A wheel dolly has a telescoping mast whose arm steadies the top of the tyre. Design the sliding upper member.

- It runs in a square guide, 51.55 mm inside, with inner corners of 2.8 mm radius.
- Lowered, its foot rests on a bolt sleeve 946 mm below the guide's mouth. It rises 790 mm from there, and its top end must then stand 876 mm above the mouth.
- A flat cap with the arm's sleeve is welded on top; the arm's axis is 30 mm above that end.
- At full height a 10 mm spring button, carried inside this member, must snap into a 12 mm hole in the guide's rear face, 107 mm below the mouth.
- An M6 clamp screw presses on one corner.
- Side load: 300 N at the arm's axis.
- It slides by hand in rain and grit, and is needed 1,000 times a year.

The guide suggests the section: 50.8 mm square tube leaves 0.75 mm of play, enough to slide with some grit and little enough to keep the arm steady.

Length follows from the raised position. The foot is then 946 − 790 = 156 mm below the mouth, and 156 + 876 = 1032 mm. About three tube widths stay guided.

The 300 N acts 906 mm above the mouth, 272 Nm. With a 2.5 mm wall that gives about 39 MPa, so S235 is ample. The corner radius of 6 mm clears the guide's inner corners.

The button needs one hole, 11 mm in diameter, in the rear wall 50 mm above the foot. That leaves 0.5 mm all round the button and puts it at the guide's hole at full height.

The tube is sawn and drilled, then chromed after the cap is welded on. Paint would scrape off in the guide.

The part in OpenSCAD (millimetres):

```openscad
// Inner mast.

$fn = 96;

POST = 50.8;
POST_WALL = 2.5;
POST_R = 6;
POST_L = 1032;
BUTTON_D = 10;
BUTTON_Z = 50;
BUTTON_PLAY = 1;

w = POST;
h = POST;
wall = POST_WALL;
r = POST_R;
length = POST_L;

eps = 0.01;

module rounded_rect(size, r) {
    offset(r) offset(delta = -r) square(size, center = true);
}

module outer() {
    linear_extrude(length) rounded_rect([w, h], r);
}

module bore() {
    translate([0, 0, -eps])
        linear_extrude(length + 2 * eps)
            rounded_rect([w - 2 * wall, h - 2 * wall], r - wall);
}

module button_hole() {
    translate([0, POST / 2 + eps, BUTTON_Z])
        rotate([90, 0, 0])
            cylinder(h = 8 + eps, d = BUTTON_D + BUTTON_PLAY);
}

difference() {
    outer();
    bore();
    button_hole();
}
```
